Wanted: the window through which a wall light's motion sensor sees people.
- The sensor reacts to changes in body heat, near 9.4 µm. A person walking anywhere in a 90 degree fan must cross in and out of its sight several times.
- Its window lies 3.8 mm behind the datum, which is the shoulder of the holder that this part seats against from behind. The sensing elements are just under the window.
- The holder's seat is 26.4 mm across and 0.7 deep. The lamp's reflector lies behind it, 1.1 mm behind the datum. In front of it a 22 × 1.5 O-ring seals round this part in a bore 24.4 mm across and 1.9 long. The opening beyond is 23.4 mm.
- The holder's face stands 2.9 mm in front of the datum and mustn't cut off the view.
- Outdoors, IP44. 100,000 a year.

Few plastics pass heat at 9.4 µm. Polyethylene does when it is thin, so this is an HDPE injection moulding, 0.4 to 0.8 mm thick over the lens. The grade is UV-stabilised, as plain HDPE so thin soon turns brittle in the sun.

The outside is a smooth cap of 12.6 mm radius, centred close to the sensing elements, so every part of it is about equally far from them. Inside are 37 facets, edge to edge: one on the axis, then rings of 6, 12 and 18 at 18, 35 and 52 degrees. Each throws its own zone onto the sensor, and the outer zones lie 104 degrees apart.

A facet's inner radius is 13 mm. With an index of about 1.52 that focuses at 1 / (0.52 × (1/12.6 + 1/13)) = 12.3 mm, about the distance to the elements.

A 22 mm skirt, 1.9 mm high, takes the O-ring and lifts the lens. The lens's rim is still 1 mm behind the holder's face, but the middles of the outer facets stand 0.7 mm in front of it, so their zones clear the opening. The 26 mm flange is 0.8 mm thick: it stands 0.1 mm out of the seat and 0.3 mm clear of the reflector, which keeps it in. It has a flat 0.5 mm deep for the gate, so the gate's vestige stays inside the seat.

The model, in OpenSCAD:

```openscad
// Fresnel dome.

$fn = 96;
eps = 0.01;

DOME_D = 22;
DOME_H = 6.5;
DOME_T = 0.8;
DOME_FLANGE = 26;
DOME_SKIRT = 1.9;
DOME_FLAT = DOME_FLANGE / 2 - 0.5;  // flat on the flange that takes the gate's vestige
LENS_R = 13;   // a facet's inner radius
LENS_T = 0.8;  // and its thickness in the middle, for a focus of 12
LENS_CAP = 12; // half angle of the spherical cap that forms a facet
LENS_RINGS = [[0, 1], [18, 6], [35, 12], [52, 18]];  // facets: angle off the axis, and count

radius = (pow(DOME_D, 2) / 4 + pow(DOME_H, 2)) / (2 * DOME_H);
middle = DOME_SKIRT + DOME_H - radius;

// spherical cap, bulging towards the sensor, with its back outside the room
module lens() {
    back = 2 - LENS_R;
    translate([0, 0, radius - LENS_T + LENS_R])
        rotate_extrude($fn = 48)
            polygon(concat(
                [for (a = [0 : 2 : LENS_CAP]) [LENS_R * sin(a), -LENS_R * cos(a)]],
                [[LENS_R * sin(LENS_CAP), back], [0, back]]
            ));
}

module room() {
    difference() {
        rotate_extrude()
            intersection() {
                translate([0, middle]) circle(r = radius - LENS_T / 2);
                translate([0, -radius]) square([DOME_D / 2 - DOME_T, 2 * radius]);
            }
        // the facets meet edge to edge, and each throws one zone on the sensor
        translate([0, 0, middle])
            for (ring = LENS_RINGS, k = [0 : ring[1] - 1])
                rotate([0, ring[0], 360 * (k + 0.5) / ring[1]])
                    lens();
    }
}

module dome() {
    difference() {
        rotate_extrude() {
            intersection() {
                translate([0, middle]) circle(r = radius);
                translate([0, -eps]) square([DOME_D / 2, radius]);
            }
            translate([0, -DOME_T]) square([DOME_FLANGE / 2, DOME_T]);
        }
        room();
        translate([-DOME_FLANGE / 2, -DOME_FLAT - DOME_FLANGE, -DOME_FLANGE / 2])
            cube(DOME_FLANGE);
    }
}

dome();
```
